Design the motor pulley for the last joint of a robot's wrist.

- Belt: HTD, 5 mm pitch, 9 mm wide. It drives a 32-tooth pulley, and the motor must turn 1.6 times as fast as that pulley.
- The driven pulley guides the belt on the side away from the motor. This one must guide it on the motor's side.
- Motor shaft: Ø8, 18 mm long from the motor's face, with a flat 0.8 mm deep from 5 mm outward.
- The belt's middle runs 13.25 mm from the motor's face.
- Room: from 6 to 21 mm off that face. Screw heads stand round the shaft outside a radius of 19 mm.
- Peak torque 0.72 N m, both ways, at about 5000 rpm.
- It must come off the shaft again for service.
- One per robot, 300 robots a year.

The ratio fixes the teeth: 32 / 1.6 = 20. On a 5 mm pitch that is a pitch diameter of 31.8 mm and an outside diameter of 30.7. At 0.72 N m the belt pulls with only 45 N, so 6061 aluminium is strong enough and keeps the inertia at the motor low.

The blank is turned from bar. One flange, 1.2 mm thick and 1.6 mm higher than the teeth, guides the belt on the motor's side. The other side stays open, so the grooves can be milled from that end and the belt slips on sideways. The toothed face is 10.5 mm wide, which leaves a 9 mm belt some room to wander. Sharp corners would cut into the roots of the belt's teeth, so the corners on both sides of every groove are rounded to 0.4 mm. That leaves 0.7 mm of land on top of each tooth.

An M4 set screw bears on the shaft's flat, so its mark doesn't jam the bore when the pulley is pulled off. It goes in through the bottom of a groove, and a 5 mm screw ends well below the belt's teeth.

The model, in CadQuery:

```python
"""Pulley 20. z = 0 is the flange's outer face, which sits 6.8 mm from the motor's face; z points away from the motor."""

import math
import cadquery as cq

BELT_PITCH = 5
PITCH_LINE = 0.57
GROOVE_D = 3.175
GROOVE_DEEP = 2.2
TIP_ROUND = 0.4  # on both sides of every groove, to spare the roots of the belt's teeth
PULLEY_WIDE, PULLEY_FLANGE, PULLEY_FLANGE_OVER, PULLEY_BOSS = 10.5, 1.2, 1.6, (11, 1.5)
SMALL_SHAFT = 8


def pitch_d(teeth):
    return teeth * BELT_PITCH / math.pi


PULLEY_TOP = PULLEY_FLANGE + PULLEY_WIDE
PULLEY_SCREW_Z = PULLEY_FLANGE + PULLEY_WIDE / 2


def tip_r(teeth):
    return pitch_d(teeth) / 2 - PITCH_LINE


def groove_r(teeth):
    """Where the round bottom of a pulley's groove has its centre."""
    return tip_r(teeth) - GROOVE_DEEP + GROOVE_D / 2


def pulley_profile(teeth):
    """Outside of a pulley from its flange to its boss, as (radius, z)."""
    r, (boss_d, boss) = tip_r(teeth), PULLEY_BOSS
    return [(r + PULLEY_FLANGE_OVER, 0), (r + PULLEY_FLANGE_OVER, PULLEY_FLANGE), (r, PULLEY_FLANGE), (r, PULLEY_TOP), (boss_d / 2, PULLEY_TOP), (boss_d / 2, PULLEY_TOP + boss)]


def pulley_screw(teeth):
    return (
        cq.Workplane("YZ", origin=(tip_r(teeth), 0, PULLEY_SCREW_Z))
        .circle(4 / 2)
        .extrude(-(tip_r(teeth) - SMALL_SHAFT / 2 + 1))
    )


def grooves(teeth, z):
    return (
        cq.Workplane("XY", origin=(0, 0, z))
        .polarArray(groove_r(teeth) + 1.5, 0, 360, teeth)
        .slot2D(3 + GROOVE_D, GROOVE_D)
        .extrude(PULLEY_WIDE)
    )


teeth = 20

outside = pulley_profile(teeth)
wheel = (
    cq.Workplane("XZ")
    .polyline([(SMALL_SHAFT / 2, 0), *outside, (SMALL_SHAFT / 2, outside[-1][1])])
    .close()
    .revolve(360, (0, 0, 0), (0, 1, 0))
    .cut(grooves(teeth, PULLEY_FLANGE))
)
wheel = (
    wheel.edges("|Z")
    .filter(lambda edge: abs(math.hypot(edge.Center().x, edge.Center().y) - tip_r(teeth)) < 0.01)
    .fillet(TIP_ROUND)
)

result = wheel.cut(pulley_screw(teeth))
```
